A small water turbine needs its bearing. The wheel spins at about 4,100 rpm on a fixed stainless dowel of 4 mm, under water at up to 80 °C, with no oil or grease.

Datum is the wheel's upstream face. From there the wheel has a 6 mm bore, 5.5 mm deep, closed at the far end by a gear with a 4.5 mm hole for the dowel. The dowel reaches 6 mm in. Upstream lies a flat fixed disc, and the wheel must keep 1 mm away from it when the water is off and the turbine's weight rests there. Four screw recesses in the wheel's face come to within 4 mm of the axis.

The jets are evenly spaced, so side load is small; thrust under flow is taken elsewhere. 300 a year.

Carbon-filled PTFE runs on stainless steel in plain water, so the bush is turned from that rod and pressed into the wheel. At 4 mm and 4,100 rpm the surface speed is 0.86 m/s.

The outside is 6.08 mm for a 6 mm hole. The bore closes by about as much when the bush goes in, so it is turned to 4.2 mm and ends near 4.12, leaving 0.12 mm for water on the dowel.

A length of 5.3 mm uses nearly all of the 5.5 mm bore and stays off the gear behind it. The 1 mm flange sets the wheel's distance from the fixed disc and is the face it rests on when the flow stops. At 7.5 mm across, it stays 0.25 mm inside the screw recesses. Small chamfers lead the bush into the wheel and the dowel into the bush.

CAD program (build123d, mm):

```python
"""Turbine bush."""

import math
from build123d import *

FINE_EDGE = 0.3
TURBINE_BUSH_BORE, TURBINE_BUSH_D, TURBINE_BUSH_L, TURBINE_BUSH_FLANGE, TURBINE_BUSH_T = 4.2, 6, 5.3, 7.5, 1
BUSH_TIGHT = 0.08  # a bush's bore closes by as much when it is pressed in, and its flange is shut in between two faces


def chamfered(corners):
    """The corners of a half section as plain (diameter, z) points, with their chamfers cut."""
    points = []
    for k, (d, z, *size) in enumerate(corners):
        if not size:
            points.append((d, z))
            continue
        for other in (corners[k - 1], corners[(k + 1) % len(corners)]):
            part = size[0] / math.hypot((other[0] - d) / 2, other[1] - z)
            points.append((d + (other[0] - d) * part, z + (other[1] - z) * part))
    return points


def half_section(corners):
    return Face(Wire.make_polygon([(d / 2, 0, z) for d, z in chamfered(corners)]))


def bush_section(bore, d, length, flange_d, flange_t):
    return [(bore, -flange_t, FINE_EDGE), (flange_d, -flange_t), (flange_d, 0), (d + BUSH_TIGHT, 0), (d + BUSH_TIGHT, length, FINE_EDGE), (bore, length)]


TURBINE_BUSH_SECTION = bush_section(TURBINE_BUSH_BORE, TURBINE_BUSH_D, TURBINE_BUSH_L, TURBINE_BUSH_FLANGE, TURBINE_BUSH_T)

with BuildPart() as bush:
    revolve(half_section(TURBINE_BUSH_SECTION), Axis.Z)

result = bush.part
```
